Inside a gear grinding machine's cabin, eight cables and hoses of 5 to 16 mm climb the left wall, and seven of them then run forward. Design the support to which they are tied. Heights are from the shop floor, depths from the front face of the machine's bed, which lies 170 mm behind the cabin's front.

- The lines climb side by side at depths of 1,789 to 1,967 mm, from the floor of the cabin.
- Seven turn forward at heights of 1,660 to 1,814 mm, and leave the support one by one between depths of 1,420 and 870 mm. The eighth, the rearmost, leaves it at a height of 1,620 mm, into the cabin.
- The cabin's frame is of welded 50.8 mm steel tube, with its inner faces in one plane. A floor tube lies at heights of 792 to 843 mm, a roof tube at 2,117 to 2,168 mm, and a hinge post at depths of 790 to 841 mm.
- A rear post begins at a depth of 1,997 mm.
- The lines weigh less than 5 kg together. Oil mist is present.
- Build rate: 40 a year.

Seven lines make one turn, from upward to forward, and the eighth leaves below it, so a single flat plate in the shape of that path carries them all. It lies on the inner faces of the frame's tubes and needs no fold or bracket. The load is under 5 kg, so 2.28 mm DC01 sheet will do. It is laser-cut, welded to the frame and painted with it.

The upright part is 225 mm wide and the forward arm 204 mm high, which takes the whole row of lines with a margin at each side. Above the turn there are no lines. There the plate narrows to 60 mm, only to reach the roof tube.

It laps 39 mm over the floor tube, the roof tube and the hinge post. Held at all three ends, the long arm cannot hang free and rattle.

Cable ties go through 8 mm holes, in three rows of six on the upright and three on the arm. The laser cuts them along with the outline, so they cost almost nothing.

The part in build123d (millimetres):

```python
"""Riser."""

from build123d import *

CUT = Mode.SUBTRACT
DECK = 790
SHEET = 2.28
HALF_WIDTH = 1225
TOP = 2170
HINGE_Y = 790
TUBE = 50.8
INSIDE_X = HALF_WIDTH - SHEET
INSIDE_TOP = TOP - SHEET
TRAY_TOP = DECK + SHEET
RISER_Y, RISER_Z = (1765, 1990), (1636, 1840)  # the plate on the left wall to which the lines are tied


def size(span):
    return span[1] - span[0]


def grown(span, by):
    return (span[0] - by, span[1] + by)


def spaced(span, count):
    return [span[0] + k * size(span) / (count - 1) for k in range(count)]


def section_plane(axis, span):
    """The plane on which a section along that axis is drawn: y, z for "X"; x, z for "Y"; x, y for "Z"."""
    return {"X": Plane.YZ.offset(span[0]), "Y": Plane.XZ.offset(-span[1]), "Z": Plane.XY.offset(span[0])}[axis]


def outline(corners):
    """A face from its corners; a third number rounds that corner."""
    with BuildSketch(mode=Mode.PRIVATE) as shape:
        area = sum(a[0] * b[1] - a[1] * b[0] for a, b in zip(corners, [*corners[1:], corners[0]]))
        Polygon(*[tuple(c[:2]) for c in corners[::1 if area > 0 else -1]], align=None)
        for c in corners:
            if len(c) > 2 and c[2]:
                fillet(shape.vertices().sort_by_distance((c[0], c[1], 0))[0], c[2])
    return shape.sketch


def prism(axis, corners, span, mode=Mode.ADD):
    plane = section_plane(axis, span)
    extrude(plane * (corners if isinstance(corners, Face) else outline(corners)), size(span), dir=plane.z_dir, mode=mode)


def rounds(axis, places, d, span, mode=Mode.ADD):
    plane = section_plane(axis, span)
    with Locations(*[plane.location * Pos(u, v, size(span) / 2) for u, v in places]):
        Cylinder(d / 2, size(span), mode=mode)


BASE_Z = (TRAY_TOP, TRAY_TOP + TUBE)
TOP_Z = (INSIDE_TOP - TUBE, INSIDE_TOP)
LEFT_X = (-INSIDE_X, TUBE - INSIDE_X)

x, (front, back), (low, top) = (LEFT_X[1], LEFT_X[1] + SHEET), RISER_Y, RISER_Z
with BuildPart() as riser:
    prism("X", [(front, BASE_Z[0] + 12), (back, BASE_Z[0] + 12), (back, TOP_Z[1] - 12), (back - 60, TOP_Z[1] - 12), (back - 60, top, 20), (HINGE_Y + 12, top), (HINGE_Y + 12, low), (front, low, 40)], x)
    for z in spaced((1000, 1500), 3):
        rounds("X", [(y, z) for y in spaced(grown(RISER_Y, -14), 6)], 8, x, CUT)  # for cable ties
    for y in spaced((950, 1650), 3):
        rounds("X", [(y, z) for z in spaced(grown(RISER_Z, -14), 6)], 8, x, CUT)

result = riser.part
```
